- The sliding stage of a telescopic boom that carries a grain probe.
- It runs in a square tube, 70 mm inside, on pads that fill most of the gap. Datum: that tube's mouth.
- Travel: its nose stands 135 mm out of the mouth when drawn in and 1,355 mm when run out.
- A fixed boss crosses the outer tube 2,131 mm inside the mouth.
- Mouth pads reach 60 mm in. Four more pads ride at this part's tail, one a side, each with two round spigots of 15.7 mm, 3.5 mm high and 30 mm apart.
- The probe hangs 115 mm beyond the nose. If it is caught at full reach, it pulls 2.25 kN across the boom.
- Outdoors, dusty. 40 a year.

Run out fully, the probe's pull acts about 1.5 m from the middle of the mouth pads: 2.25 kN × 1.5 m = 3.4 kN m. A stock S355 tube of 65 × 65 × 5 mm has a modulus of 20.3 cm³, which gives 166 MPa. It leaves 2.5 mm a side for the pads.

Length settles the pad forces. At 2,045 mm, 690 mm stays inside at full reach, and the two sets of pads are 620 mm apart. The mouth pad then takes 2.25 × 2,120 ÷ 620 = 7.7 kN. Drawn in, the tail still stops 221 mm short of the boss.

The tube is sawn to length. Two 16 mm holes in each face, 25 and 55 mm from the tail, take the pads' spigots. The 5 mm wall is deeper than the 3.5 mm spigots, so nothing sticks out inside. Bending is low at the tail, so the holes cost no useful strength.

CAD program (CadQuery, mm):

```python
"""Inner boom. Its origin is the middle of its own nose, not the outer tube's mouth; x runs along it to the tail."""

import cadquery as cq

INNER = 65
INNER_WALL = 5
INNER_L = 2045
PAD_SPIGOT = 16
PAD_SPIGOT_PITCH = 30
TAIL_PAD_IN = 40


def box_tube(size, wall, x0, x1):
    bore = size - 2 * wall
    outer = cq.Workplane("YZ", origin=(x0, 0, 0)).rect(size, size).extrude(x1 - x0).edges("|X").fillet(2 * wall)
    inner = cq.Workplane("YZ", origin=(x0, 0, 0)).rect(bore, bore).extrude(x1 - x0).edges("|X").fillet(wall)
    return outer.cut(inner)


TAIL_SPIGOTS = [INNER_L - TAIL_PAD_IN + s * PAD_SPIGOT_PITCH / 2 for s in (-1, 1)]

result = box_tube(INNER, INNER_WALL, 0, INNER_L)
for plane in ("XY", "XZ"):
    spigots = (
        cq.Workplane(plane)
        .pushPoints([(x, 0) for x in TAIL_SPIGOTS])
        .circle(PAD_SPIGOT / 2)
        .extrude(INNER, both=True)
    )
    result = result.cut(spigots)
```
